Each of the two swinging links that carry a loader's arm needs a bearing housing at its foot. A cross tube welded into both links makes them one piece. The link there is a steel box, 70 mm wide over two 12 mm side plates, whose holes will be cut to suit you.

A fixed 70 mm pin runs through the housing. It turns in two flanged bronze bushes, 80 mm outside and 32 long under a 3 mm flange, one from each end; grease comes out of the pin midway between them. The hull's boss and the pin's head leave 91 mm for housing, flanges, 0.5 mm of play at each end and about 3 mm of shims at each end.

The link swings slowly through 50°. The peak load is 218 kN across the pin. Mud and water reach the joint. Two a year.

Of the 91 mm between boss and pin head, flanges, play and shims take 13, so the hub is 78 mm long. It stands 4 mm proud of the box on each side, which leaves a shoulder for the welds and keeps the bush flanges off them.

The two bushes fill 64 mm of the bore. The 14 mm left between them is a grease chamber right at the pin's outlet. At peak the bushes see 218,000 / (2 × 32 × 70) = 49 MPa, at slow swinging speed.

I turn it from S355 hollow bar, which welds readily to the side plates: 110 mm outside, 80 bore when finished. The 15 mm wall leaves solid metal under the weld. Welding will still pull the bore, so it's turned to only 76 at first, and line-bored to 80 afterwards, together with the hub on the other link. That leaves 2 mm a side to true it up. Chamfers of 1 mm at both ends, cut after the boring, lead the bushes in.

The model, in OpenSCAD:

```openscad
// Link hub.

$fn = 180;

FOOT_BUSH_D = 80;
FOOT_HUB_D = 110;
FOOT_HUB_L = 78;

// (radius, z) points, to revolve about z.
module tube_section(outside, bore, low, high, chamfer = 1) {
    r = bore / 2;
    R = outside / 2;
    c = chamfer;
    polygon([
        [r + c, low], [R - c, low], [R, low + c], [R, high - c],
        [R - c, high], [r + c, high], [r, high - c], [r, low + c]
    ]);
}

rotate_extrude()
    tube_section(FOOT_HUB_D, FOOT_BUSH_D, -FOOT_HUB_L / 2, FOOT_HUB_L / 2);
```
